- Carries a laser welding head of 2.5 kg on a robot's tool flange.
- Datum: the flange's face and axis. Flange Ø63, four M6 threads on Ø50, a Ø6 dowel on that circle. A pressed-in spigot with a Ø20 shank will centre the bracket.
- The head's axis runs parallel, 98 mm to one side. Its mounting face is 26 mm nearer to the flange's axis and looks toward it.
- Head fixing: four M5 threads, 26 × 60 mm apart, centred 253 mm from the flange, and two Ø5 locating pins 40 mm apart.
- A hose clamp with two M4 screws, 47 mm apart, sits on the same side 55 mm from the flange.
- Sag from the head's weight: 0.3 mm at most.
- Spatter, indoors. 400 a year.

Sag sets the thickness. A strip 56 mm wide and 15.88 mm thick has I = 56 × 15.88³ / 12 = 18,700 mm⁴, so 25 N at 253 mm bends the long leg by about 0.1 mm, and the short leg adds less than that again. Half the thickness would bend eight times as far.

One bent plate gives both faces without a weld. 5052-H32 is ductile enough to bend at 32 mm, twice its thickness. The bend begins 24 mm from the flange's axis, just past the M6 heads, which end at 22.7 mm. The long leg reaches 297 mm.

Holes that locate something are made after bending, because a bend of this size shifts them: the press bore for the spigot, the slip hole for the flange's dowel and the two Ø5 pin holes for the head. The clamp's M4 threads lie above the bend, on the flat. The bracket is left bare.

The part in build123d (millimetres):

```python
"""Head bracket."""

import math
from typing import NamedTuple
from build123d import *

PRESS = 0.02  # by which a bearing or dowel is tight in its seat
DRILL_POINT, JIG_POINT = 140, 118
PITCH = {3: 0.5, 4: 0.7, 5: 0.8, 6: 1, 8: 1.25, 10: 1.5, 12: 1.75, 14: 2, 16: 2}
TAP_DRILL = {3: 2.5, 4: 3.3, 5: 4.2, 6: 5, 8: 6.8, 10: 8.5, 12: 10.2, 14: 12, 16: 14}
CLEAR = {3: 3.4, 4: 4.5, 5: 5.5, 6: 6.6, 8: 9, 10: 11, 14: 15.5, 16: 18}
SLAB = 15.88


class Clamp(NamedTuple):
    """A clamp of two half shells, which two screws through their ears draw shut."""
    bore: float
    wall: float
    long: float
    wide: float
    pitch: float
    ear: float
    screw: int


class Wave(NamedTuple):
    """A strain wave unit with its crossed roller bearing; z = 0 is the seat of its flange, and the output looks up."""
    flange: float
    thick: float
    circle: float
    screws: int
    screw: int
    body: float
    back: float
    output: float
    face: float
    out_circle: float
    out_screws: int
    out_screw: int
    shaft: float


WAVE_TWIST = Wave(80, 7, 73, 8, 3, 62, 24, 60, 15, 54, 8, 3, 16)
PLUG_PITCH = 1
TWIST_SEAT = 90
TOOL_FLANGE_D, TOOL_FLANGE_H = 63, 22  # ISO 9409-1-50-4-M6
TOOL_CIRCLE = 50
TOOL_DOWEL = (6, 14)
CENTRING, HEAD_DOWEL, HEAD_DOWEL_PITCH = (20, 12, 5, 12), (5, 16), 40  # the bracket's spigot: shank, its length, collar's height, bore
TOOL_Z = TWIST_SEAT + WAVE_TWIST.face + TOOL_FLANGE_H
HOSE_SHELL = Clamp(37.5, 4, 20, 56, 47, 8, 4)
HOSE_CLAMP_Z = 182
HEAD_SCREWS = (26, 60)
HEAD_SCREWS_Z = 380
BRACKET_Y, BRACKET_W, BRACKET_L, BRACKET_T, BRACKET_BEND = -56, 56, 297, SLAB, 32  # the plate is bent at twice its thickness, and the bend begins clear of the tool screws' heads
X, Y, Z = Vector(1, 0, 0), Vector(0, 1, 0), Vector(0, 0, 1)


def facing(out, *origin):
    """The plane through a point whose z looks along out."""
    return Plane(origin, x_dir=Y if abs(out.X) > 0.9 else X, z_dir=out)


def ring(plane, circle, count, start=0):
    """Points on a bolt circle: so many, evenly spaced, or at the angles given."""
    angles = count if isinstance(count, tuple) else [start + 360 * k / count for k in range(count)]
    return [plane.from_local_coords((circle / 2 * math.cos(math.radians(a)), circle / 2 * math.sin(math.radians(a)))) for a in angles]


def grid(plane, across, high, rows=2):
    """Points in two columns about the plane's origin."""
    return [plane.from_local_coords((side * across / 2, high * (k / (rows - 1) - 0.5))) for side in (-1, 1) for k in range(rows)]


def outline(*corners):
    """A face through corners (u, v), or (u, v, radius) where they are rounded."""
    with BuildSketch() as sketch:
        with BuildLine():
            Polyline(*[c[:2] for c in corners], close=True)
        make_face()
        for c in corners:
            if len(c) > 2:
                fillet(sketch.vertices().sort_by_distance((*c[:2], 0))[0], c[2])
    face = sketch.face()
    return face if face.normal_at().Z > 0 else -face


def spun(plane, *corners):
    """An outline (radius, height) revolved about the plane's z."""
    with BuildPart() as body:
        revolve(Plane.XZ * outline(*corners), Axis.Z)
    return plane * body.part


class Holes(NamedTuple):
    """Like holes, drilled against out. A tapped one is given by its thread's size and length."""
    at: list
    out: Vector
    d: float
    depth: float
    kind: str = "through"  # through, blind, reamed, reamed in a jig, tapped, tapped through or plug
    sink: tuple = ()  # a counterbore or spot face above the mouth: diameter, height

    @property
    def pitch(self):
        return PLUG_PITCH if self.kind == "plug" else PITCH[self.d]

    @property
    def drill(self):
        return self.d - PLUG_PITCH if self.kind == "plug" else TAP_DRILL[self.d] if "tapped" in self.kind else round(self.d) - (0.2 if self.d < 13 else 0.5) if "reamed" in self.kind else self.d

    @property
    def drilled(self):
        """Depth of the drill's full diameter."""
        return self.depth + (3 * self.pitch if self.kind == "tapped" else 1 if "reamed" in self.kind else 0)

    def cutter(self):
        r, core = self.d / 2, self.drill / 2
        point = core / math.tan(math.radians(DRILL_POINT / 2))
        end = [(0, -self.drilled - point), (core, -self.drilled), (core, -self.depth)] if self.kind in ("tapped", "reamed") else [(0, -self.depth - point * (self.kind == "blind"))]
        if self.kind == "reamed in a jig":
            end = [(0, -self.drilled - core / math.tan(math.radians(JIG_POINT / 2))), (core, -self.drilled), (r, -self.drilled)]
        mouth = [(self.sink[0] / 2, 0), (self.sink[0] / 2, self.sink[1]), (0, self.sink[1])] if self.sink else [(0, 0)]
        one = spun(Plane.XY, *end, (r, -self.depth), (r, 0), *mouth)
        return [facing(self.out, *p) * one for p in self.at]

    def threads(self):
        tapped = "tapped" in self.kind or self.kind == "plug"
        return [{"male": False, "d": self.d, "pitch": self.pitch, "from": list(p), "to": list(p - self.out * self.depth)} for p in self.at if tapped]

    def seats(self, grip=0):
        """Where the heads bear of screws that go into these holes through so much."""
        return [facing(self.out, *(p + self.out * grip)).location for p in self.at]


def cutters(cuts):
    return [solid for cut in cuts.values() for solid in cut.cutter()]


def dowel_holes(points, out, d, depth, tight=True, kind="reamed"):
    """Reamed so that a pin is pressed in, or slides in."""
    return Holes(points, out, d - PRESS if tight else d + PRESS, depth, kind)


def top_holes(points, thick, d, kind="tapped through"):
    return Holes([Vector(p.X, p.Y, thick) for p in map(Vector, points)], Z, d, thick, kind)


def angle_section(path, thick, bend):
    """The section of a sheet whose outside follows the path, turning left at each corner."""
    points = [Vector(p) for p in path]
    lefts = [(b - a).normalized().rotate(Axis.Z, 90) for a, b in zip(points, points[1:])]
    inner = [p + sum(lefts[max(k - 1, 0):k + 1], Vector()) * thick for k, p in enumerate(points)]

    def side(line, r):
        return [(p.X, p.Y, r) if 0 < k < len(line) - 1 else (p.X, p.Y) for k, p in enumerate(line)]

    return outline(*side(points, bend + thick), *side(inner, bend)[::-1])


BRACKET_TOE = TOOL_FLANGE_D / 2 + 3
BRACKET_FACE = BRACKET_Y - BRACKET_T
HEAD_POINTS = grid(facing(Y, 0, BRACKET_Y, HEAD_SCREWS_Z - TOOL_Z), *HEAD_SCREWS)
BRACKET_CUTS = {
    "tool screws": top_holes(ring(Plane.XY, TOOL_CIRCLE, 4, 45), BRACKET_T, CLEAR[6], "through"),
    "dowel": dowel_holes(ring(Plane.XY, TOOL_CIRCLE, 1, 90), -Z, TOOL_DOWEL[0], BRACKET_T, False),
    "spigot": dowel_holes([Vector()], -Z, CENTRING[0], BRACKET_T),
    "head screws": Holes(HEAD_POINTS, Y, CLEAR[5], BRACKET_T),
    "hose clamp": Holes(ring(facing(-Y, 0, BRACKET_FACE, HOSE_CLAMP_Z - TOOL_Z), HOSE_SHELL.pitch, 2), -Y, HOSE_SHELL.screw, BRACKET_T, "tapped through"),
    "head dowels": dowel_holes(ring(facing(-Y, 0, BRACKET_FACE, HEAD_SCREWS_Z - TOOL_Z), HEAD_DOWEL_PITCH, 2, 90), -Y, HEAD_DOWEL[0], HEAD_DOWEL[1] / 2, kind="reamed in a jig"),
}

with BuildPart() as bracket:
    extrude(Plane.YZ * angle_section([(BRACKET_FACE, BRACKET_L), (BRACKET_FACE, 0), (BRACKET_TOE, 0)], BRACKET_T, BRACKET_BEND), BRACKET_W / 2, both=True)
    add(cutters(BRACKET_CUTS), mode=Mode.SUBTRACT)

result = bracket.part
```
